One gearmotor fans the fingers of a robot hand by pushing a bronze slider along two rods. This part turns the motor's 0.05 N m into about 110 N on the slider, either way, and holds it there without current. Distances run from the motor's mounting face. A thrust bearing of 3 × 8 mm ends at 5.75 mm, and the motor's tang, 1.1 mm thick, reaches through it to 7.45 mm. The slider's 7 mm long nut, threaded to suit, works between 14.5 and 24.7 mm and should cover its 3.2 mm stroke in half a second at 870 rpm. A second thrust bearing with its shim begins at 25.1 mm, and a 3 × 6 × 2 mm ball bearing lies from 29.1 to 31.1 mm. The part is inserted from the motor's end. Each of the 150 hands built yearly has one.

The thread is M4 × 0.7. At about 25 % efficiency, 2π × 0.05 N m × 0.25 / 0.7 mm gives 112 N. At 870 rpm the nut moves 10 mm/s and covers its stroke in 0.3 s. The lead angle of 3.6° is well below the friction angle, so the slider cannot drive it back. On the 7.7 mm² core, 110 N is only 14 MPa, so 303 stainless needs no hardening and turns easily.

At the motor's end a 5.5 mm hub gives the thrust bearing a face and has room for a slot, 1.2 mm wide and 2 mm deep, that is loose on the tang. The thread is cut only from 14.5 to 25.1 mm, where the nut runs. There the shank steps down to a 3.008 mm journal. The step bears on the shim and second thrust bearing, and the journal is a light press in the ball bearing's inner ring.

CAD program (CadQuery, mm):

```python
"""Spread screw. Along Z from the frame's motor face; it lies between two thrust bearings."""

import cadquery as cq

AXLE_D = 3
LEAD_IN = 0.3
NOSE_L = 2.25
SLOT_W = 1.2
SLOT_L = 2
THRUST_L = 3.5
SHIM_T = 0.2
BEARING_W = 2
BEARING_RECESS = 0.3
BEARING_GRIP = 0.008
JOURNAL_D = AXLE_D + BEARING_GRIP
SCREW_D = 4
SCREW_HUB_D = 5.5
SCREW_HUB_END = 9.5
FRAME_WALL = 3.2
FRAME_L = 32

HUB_START = NOSE_L + THRUST_L  # of a worm or screw, from its motor's face


def tang_slot(start):
    """Across the end of a worm or screw that begins at a place on Z."""
    return cq.Workplane("XY", origin=(0, 0, start)).rect(2 * SCREW_HUB_D, SLOT_W).extrude(SLOT_L)


FRAME_THRUST_X = FRAME_L - FRAME_WALL
SCREW_SHOULDER_X, SCREW_END_X = FRAME_THRUST_X - THRUST_L - SHIM_T, FRAME_THRUST_X + BEARING_RECESS + BEARING_W

r, hub, journal = SCREW_D / 2, SCREW_HUB_D / 2, JOURNAL_D / 2
screw = (
    cq.Workplane("XZ")
    .polyline([
        (0, HUB_START),
        (hub, HUB_START),
        (hub, SCREW_HUB_END),
        (r, SCREW_HUB_END),
        (r, SCREW_SHOULDER_X),
        (journal, SCREW_SHOULDER_X),
        (journal, SCREW_END_X - LEAD_IN),
        (journal - LEAD_IN, SCREW_END_X),
        (0, SCREW_END_X),
    ])
    .close()
    .revolve(360, (0, 0, 0), (0, 1, 0))
    .cut(tang_slot(HUB_START))
)

result = screw
```
